Each side of a pool cleaner's hull is closed by a panel that also guides and locks the carrying handle. Datum: the middle of the handle's travel, and outward from the chassis posts' end faces. The handle's 15.7 mm spigot slides 64 mm each way and turns. Behind the panel it carries a sprung disc of 38 mm, lying 20.4 to 23.9 mm out, with six 7 mm notches on an 18 mm radius. It must lock at the middle and at both ends, in steps of 60°.

The chassis offers a post for one 3.5 mm screw 29 mm below the datum, and two 8 mm dowels 28 mm above it, 50 mm to each side, which stand 8 mm proud of the post faces. Neighbouring hull pieces meet it about 97 mm to each side. The top cover meets it 60 mm inside the post faces, and the side plate's collar covers its lower edge, 45 mm below the datum. The handle's arm runs 36.3 mm out. Each panel takes 100 N of lift anywhere along the travel. Sun and chlorinated water; 20,000 a year.

The lift decides the structure. With the handle at one end, the nearer dowel takes 50 + 100 × 64 / 100 = 114 N, so the load goes into two sockets over the dowels, and the single screw holds the panel on.

The sockets' tubes need a long foot. They meet the 3 mm skin 26 mm from the dowel's middle, and are 13.2 mm thick there. On their own, 114 × 26 = 2960 N mm would bend the skin round the foot with 3 × 2960 / (π × 6.6 × 3²) = 48 MPa, above ASA's yield stress of about 45 MPa. So each tube has an upright rib above it, clear of the sliding disc, 2 mm thick, 20 mm deep at the tube and running 25 mm up the skin. The foot is then 38 mm long instead of 13, and with half that length the same sum gives about 3 × 2960 / (π × 19 × 3²) = 17 MPa. Even if the rib took the whole moment alone, it would bear 6 × 2960 / (2 × 20²) = 22 MPa.

The slot is 16.3 mm high and has a lip 11.8 mm deep. The spigot, ASA too, touches the slot's flat side along a line. With a contact modulus of 1290 MPa for ASA on ASA, the pressure peaks at √(100 / 11.8 × 1290 / (π × 7.85)) = 21 MPa, under half the yield stress. A raised rim stiffens the 3 mm skin round it.

Six pegs of 6.4 mm stand behind the slot, a pair at the middle and at each end, 18 mm above and below its centre line. They enter two opposite notches of the disc. Ribs along both rows tie them to the skin.

ASA keeps its colour and toughness in the sun. The panel is moulded along the handle's axis, so slot, pegs, sockets and screw tube all draw without a slide.

CAD program (FreeCAD, mm):

```python
"""Side panel, in the cleaner's frame: x outward from its middle, y along the handle's travel, z up from the roller axles.

The brief's datum lies at x = 140, y = 0, z = 132.
"""

import math
import FreeCAD as App
import Part
from FreeCAD import Vector

WALL = 3
DRAFT = 0.6  # degrees; deep walls, bosses and bores lean by it
SEAM = 0.3  # gap between hull pieces
CLEAR = 4
HEAD_ROOM = 7.4
BOSS = 8
HULL = [(0, 173, 6, 166, 214, 3.4, 5), (50, 172, 12, 165, 212, 3.4, 5), (97, 170, 28, 162, 208, 3.4, 4.8), (152, 165, 48, 154, 199, 3.2, 4.2),
        (190, 157, 58, 144, 192, 3.1, 3.9), (219, 142, 68, 135, 186, 3.1, 4)]
PANEL_Y = 96.3  # seam between the middle pieces and the ends
COVER_X = 80  # seam between top cover and side panels
PANEL_BOTTOM = 87
POST_X = 140
PANEL_SCREW = (0, 103)
PANEL_DOWELS = [(-50, 160), (50, 160)]
PIVOT_Z, SLOT_Y, SLOT_H, SLOT_FACE_X, SLOT_LIP_X = 132, 64, 16, 176, 164.2
CATCH_T = 3.5
CATCH_PEG = 6.4
CATCH_PEG_R = 18
CATCH_X = 163.9
X = Vector(1, 0, 0)
Z = Vector(0, 0, 1)
BOTH = (-1, 1)


def tan(degrees):
    return math.tan(math.radians(degrees))


def peg(at, way, d, length, draft=DRAFT):
    """A round boss or hole of diameter d at its start, which narrows along way by the draft."""
    if draft:
        return Part.makeCone(d / 2, d / 2 - length * tan(draft), length, Vector(*at), way)
    return Part.makeCylinder(d / 2, length, Vector(*at), way)


def lead_in(at, way, d):
    """The chamfer at the mouth of a bore that runs along way."""
    return peg(at, way, d + 1, 0.7, 45)


def oblong(x, y0, y1, z0, z1, r=0):
    """A rectangle of (y, z) at x, with corners of radius r."""
    if not r:
        return Part.makePolygon([Vector(x, y, z) for y, z in ((y0, z0), (y1, z0), (y1, z1), (y0, z1), (y0, z0))])
    c = r * (1 - math.sqrt(0.5))
    corners = [((y0, z0 + r), (y0 + c, z0 + c), (y0 + r, z0)),
               ((y1 - r, z0), (y1 - c, z0 + c), (y1, z0 + r)),
               ((y1, z1 - r), (y1 - c, z1 - c), (y1 - r, z1)),
               ((y0 + r, z1), (y0 + c, z1 - c), (y0, z1 - r))]
    corners = [[Vector(x, y, z) for y, z in corner] for corner in corners]
    edges = []
    for corner, following in zip(corners, corners[1:] + corners[:1]):
        edges.append(Part.Arc(*corner).toShape())
        edges.append(Part.LineSegment(corner[2], following[0]).toShape())
    return Part.Wire(edges)


def across_x(bounds, start, end, draft):
    """An oblong of (y, z), drawn along x from start to end; it narrows on the way by the draft."""
    y0, y1, z0, z1, r = bounds
    inset = abs(end - start) * tan(draft)
    far = oblong(end, y0 + inset, y1 - inset, z0 + inset, z1 - inset, r - inset if r else 0)
    return Part.makeLoft([oblong(start, *bounds), far], True, True)


def spline(points, ways):
    """The cubic curve through the points at even steps, with the given slopes at its ends."""
    slopes, shares = [ways[0]], [0]
    for a, b in zip(points, points[2:]):
        shares.append(1 / (4 - shares[-1]))
        slopes.append(((b - a) * 3 - slopes[-1]) * shares[-1])
    slopes.append(ways[1])
    last = len(points) - 1
    for i in range(last - 1, 0, -1):
        slopes[i] = slopes[i] - slopes[i + 1] * shares[i]
    poles = [points[0], points[0] + slopes[0] * (1 / 3)]
    for i in range(1, last):
        poles.append(points[i] * 2 - points[i + 1] + (slopes[i] * 2 + slopes[i + 1]) * (1 / 3))
    poles += [points[-1] - slopes[-1] * (1 / 3), points[-1]]
    curve = Part.BSplineCurve()
    curve.buildFromPolesMultsKnots(poles, [4] + [1] * (last - 1) + [4], [float(k) for k in range(last + 1)], False, 3)
    return curve.toShape()


def arch(y, base, half, high, n, lean, count=20):
    """Half a superellipse over the line z = base at y, from +half to -half; its sides lean in by lean degrees."""
    inward = min(tan(lean) * abs(high), 0.5 * half)
    fine = []
    for k in range(401):
        t = k * math.pi / 400
        r = abs(math.sin(t)) ** (2 / n) if 0 < k < 400 else 0
        fine.append(Vector((half - inward * r) * math.copysign(abs(math.cos(t)) ** (2 / n), math.cos(t)), y, base + high * r))
    run = [0]
    for a, b in zip(fine, fine[1:]):
        run.append(run[-1] + (b - a).Length)
    points, i = [fine[0]], 0
    for k in range(1, count):
        s = run[-1] * k / count
        while run[i + 1] <= s:
            i += 1
        points.append(fine[i] + (fine[i + 1] - fine[i]) * ((s - run[i]) / (run[i + 1] - run[i])))
    points.append(fine[-1])
    ways = [Vector(-inward, 0, way * high).normalize() * (run[-1] / count) for way in (1, -1)]
    return spline(points, ways)


def blended(rows, steps, count):
    """Rows at even steps, on curves that pass through the given ones and never overshoot them."""
    rates = [[(v - u) / h for u, v in zip(a, b)] for a, b, h in zip(rows, rows[1:], steps)]
    slopes = [rates[0], *([2 * p * q / (p + q) if p * q > 0 else 0 for p, q in zip(a, b)] for a, b in zip(rates, rates[1:])), rates[-1]]
    out = []
    for i in range(count):
        s, k = i * sum(steps) / (count - 1), 0
        while k < len(steps) - 1 and s > steps[k]:
            s, k = s - steps[k], k + 1
        t, h = s / steps[k], steps[k]
        out.append([(1 + 2 * t) * (1 - t) ** 2 * a + t * (1 - t) ** 2 * h * p + t * t * (3 - 2 * t) * b + t * t * (t - 1) * h * q
                    for a, b, p, q in zip(rows[k], rows[k + 1], slopes[k], slopes[k + 1])])
    return out


def hull_rows():
    rows = [(-r[0], *r[1:]) for r in HULL[:0:-1]] + HULL
    return blended(rows, [b[0] - a[0] for a, b in zip(rows, rows[1:])], 23)


def hull(wall=0):
    """The hull, so far under its skin."""
    wires = []
    for y, half, bottom, mid, top, n_top, n_bottom in hull_rows():
        above = arch(y, mid, half - wall, top - wall - mid, n_top, 1.5)
        below = arch(y, mid, half - wall, bottom + wall - mid, n_bottom, 1)
        wires.append(Part.Wire([above, below]))
    return Part.makeLoft(wires, True, False, False, 8)


def screw_tube(at, way, length):
    """A sunk screw seat whose foot stands at `at`: the tube, and what is cored out of it."""
    at = Vector(*at)
    return peg(at, way, HEAD_ROOM + 4.4, length, -DRAFT), [peg(at + way * WALL, way, HEAD_ROOM, length + 20, -DRAFT), peg(at, way, CLEAR, WALL, 0)]


def racetrack(half, high):
    return -half, half, PIVOT_Z - high / 2, PIVOT_Z + high / 2, high / 2 - 0.01


tube, cored = screw_tube((POST_X, *PANEL_SCREW), X, 40)

start, end = COVER_X + SEAM, 200
side, low, high = PANEL_Y + SEAM, PANEL_BOTTOM - 0.8, 230
inset = (end - start) * tan(DRAFT)
block = Part.makeWedge(-side, start, low, low + inset, -side + inset, side, end, high, high - inset, side - inset)
panel = block.rotated(Vector(0, 0, 0), Z, -90).common(hull())

# raised rim round the handle's slot, and the lip that the spigot runs in
rim = across_x(racetrack(SLOT_Y + 23, 36), 168.2, SLOT_FACE_X, 15)
rim = rim.makeFillet(2, [e for e in rim.Edges if e.CenterOfMass.x > SLOT_FACE_X - 0.01])
panel = panel.fuse(rim)
panel = panel.cut([hull(WALL), across_x(racetrack(SLOT_Y + 19.5, 29), 165, SLOT_FACE_X - WALL, 8)])
panel = panel.fuse(across_x(racetrack(SLOT_Y + SLOT_H / 2 + 2.6, SLOT_H + 5.2), SLOT_FACE_X - 1, SLOT_LIP_X, DRAFT))
panel = panel.cut(across_x(racetrack(SLOT_Y + SLOT_H / 2 + 0.15, SLOT_H + 0.3), SLOT_FACE_X + 1, SLOT_LIP_X - 1, DRAFT))

# pegs for the handle's catch on their ribs, and the tubes that meet the chassis
rows = [PIVOT_Z + s * CATCH_PEG_R for s in BOTH]
tips = [(CATCH_X - CATCH_T, y, z) for y in (-SLOT_Y, 0, SLOT_Y) for z in rows]
ribs = [across_x((-SLOT_Y - 16, SLOT_Y + 16, z - 1.1, z + 1.1, 0), SLOT_LIP_X, SLOT_FACE_X, -DRAFT) for z in rows]
# upright ribs that spread the lift from the dowels' tubes up the skin
ribs += [across_x((y - 0.9, y + 0.9, z, z + 31.5, 0), POST_X + 9, SLOT_FACE_X, -DRAFT) for y, z in PANEL_DOWELS]
inner = tube.multiFuse(ribs + [peg(at, X, CATCH_PEG, 16, -DRAFT) for at in tips]
                       + [peg((POST_X, *at), X, BOSS + 4.6, 40, -DRAFT) for at in PANEL_DOWELS])
inner = inner.cut([peg((POST_X, *at), X, BOSS + 0.4, 28) for at in PANEL_DOWELS] + [peg(at, X, 2.6, 7) for at in tips])
panel = panel.fuse(inner.common(hull(WALL / 2))).removeSplitter()
panel = panel.cut(cored + [lead_in((POST_X, *at), X, BOSS + 0.4) for at in PANEL_DOWELS])

result = panel
Part.show(result)
```
